- Fixed cover over the open channel of a small upright axis, against chips and dropped screws.
- Datum: middle of the strip's length, on its underside.
- It lies on two end blocks and is clamped there by M3 screws at (±121, ±12) mm. Between the blocks, 225 mm is free.
- The body is 54 mm wide. A slider runs through under the strip and a table over it. Clearance to the slider is 0.5 mm below. The caps on the table leave 1.3 mm above the underside.
- Hands may brush the edges.
- Indoors, dry. 100 a year.

Only 1.3 mm is free above the underside, so the strip must be thin, flat and springy. Stainless 301 strip, 0.8 mm thick, leaves 0.5 mm to the caps and springs back when pressed. It is bought 54 mm wide with rounded edges, so its long edges need no deburring.

The shop only cuts it to 250 mm and drills four 3.4 mm holes, 4 mm from the ends. Both leave burrs, so it must then deburr the holes and file the cut ends and their four corners smooth: hands can brush these too.

Its weak point is pressure at mid-length. With both ends clamped, 10 N bends it 10·225³/(192·193,000·2.3) = 1.3 mm, so about 4 N already makes it touch the slider. It is a cover, not a surface to lean on.

The model, in CadQuery:

```python
"""Z strip."""

import cadquery as cq

CLEARANCE = {3: 3.4, 4: 4.5, 5: 5.5, 6: 6.6, 8: 9}
EDGE_BREAK = 0.3
Z_WIDTH = 54
Z_HEAD_T = 10
Z_BODY_L = 243
Z_TAIL_T = 8
Z_BODY_END = Z_HEAD_T + Z_BODY_L
STRIP_T = 0.8
CLAMP_L = 8
CLAMP_SPAN = 24
CLAMPS = (Z_HEAD_T + 5, Z_BODY_END + Z_TAIL_T / 2)

STRIP_L = CLAMPS[1] - CLAMPS[0] + CLAMP_L


def make_z_strip():
    """A length of round-edged strip."""
    return (
        cq.Workplane("XY")
        .box(STRIP_L, Z_WIDTH, STRIP_T, centered=(True, True, False))
        .edges("|X")
        .fillet(EDGE_BREAK)
        .faces(">Z")
        .workplane(origin=(0, 0, STRIP_T))
        .rarray(STRIP_L - CLAMP_L, CLAMP_SPAN, 2, 2)
        .hole(CLEARANCE[3])
    )


result = make_z_strip()
```
